- Closes the wedge-shaped gap between an arm joint's housing and its rear cap, and leads the cap into the housing.
- Datum: the joint's axis and the housing's front face; depths run to the rear.
- Housing: 136 outside, with a rough sand-cast bore of 127. Its slanted rim crosses the axis at depth 114 and gets 0.55 deeper per millimetre towards the neck.
- Foam 1.5 thick lies on the rim and should be squeezed to 1.
- Cap: 136 outside, wall 2.5. Its edge crosses the axis at depth 126 and gets 0.42 deeper per millimetre towards the neck. Three M4 screws in 4.5 holes, on pillars fixed to the machined motor, pull it forward and place it within 0.25 a side.
- A circuit board 110 across lies inside.
- Outdoors; no load but the foam's.
- 180 a year.

The two slanted planes aren't parallel, so the band's height changes all the way round: from 2.0 mm at the neck to 19.6 opposite. Turning can't give that in one set-up. Printing in PA12 can, and the part is then smoothed and painted.

The ring is 135 mm outside and 120 inside. Half a millimetre under the barrel's surface hides small steps between casting and print. Its 7.5 mm wall covers the housing's rim, so it presses the foam over nearly the full width. The face towards the foam stands 1 mm off the rim. The other face is bonded to the cap, with 0.075 mm left for adhesive.

A lip 2.6 mm thick reaches 4 mm into the housing. It leads the cap in and shields the foam from inside; the cap's screws do the centring. The lip is 118 mm inside and 123.2 outside, which gives it 1.9 mm of room a side in the rough cast bore. A small bore may take 0.4 of that, a core off the axis 0.5, the screws' room 0.25, the print 0.2 and the bonding to the cap, where nothing locates the ring, 0.3, which makes 1.65. With the 0.4 mm that is usual between covers, some lips would jam. Inside the lip, 4 mm are left to the board.

CAD program (CadQuery, mm):

```python
"""Cap band."""

import math
import cadquery as cq

BOND = 0.15  # adhesive gap
LIP_ROOM = 1.9  # a side, between the lip and the housing's rough cast bore
GASKET_GAP = 1

# The large arm joint. Depths run inward from the housing's front face.
BARREL_R = 68
WALL = 4.5
LENGTH = 169
RIM = 114  # depth of the rear rim on the axis
RIM_SLOPE = 0.55

CAP_LIP = 4
CAP_BAND_AT = 126
CAP_BAND_SLOPE = 0.42


def ring(bore, d, length):
    return cq.Workplane("XY").circle(d / 2).circle(bore / 2).extrude(-length)


def wedge(r, front, front_slope, rear, rear_slope):
    """The space between two slanted planes, given by their depths on the axis and their slopes."""
    return (
        cq.Workplane("XZ")
        .polyline([
            (-r, -front + front_slope * r),
            (r, -front - front_slope * r),
            (r, -rear - rear_slope * r),
            (-r, -rear + rear_slope * r),
        ])
        .close()
        .extrude(r, both=True)
    )


def make_cap_band():
    """The wedge-shaped band between a large housing and its cap, with a lip into the housing."""
    lip_r = BARREL_R - WALL - LIP_ROOM
    lips = ring(2 * (lip_r - 2.6), 2 * lip_r, LENGTH).intersect(
        wedge(BARREL_R, RIM - CAP_LIP, RIM_SLOPE, RIM + 3, RIM_SLOPE)
    )
    band_front = RIM + GASKET_GAP * math.hypot(1, RIM_SLOPE)  # the gap is square to the rim
    band = ring(2 * (lip_r - 1.6), 2 * BARREL_R - 1, LENGTH).intersect(  # overlaps the lip, which hangs from it
        wedge(BARREL_R, band_front, RIM_SLOPE, CAP_BAND_AT - BOND / 2, CAP_BAND_SLOPE)
    )
    return band.union(lips)


result = make_cap_band()
```
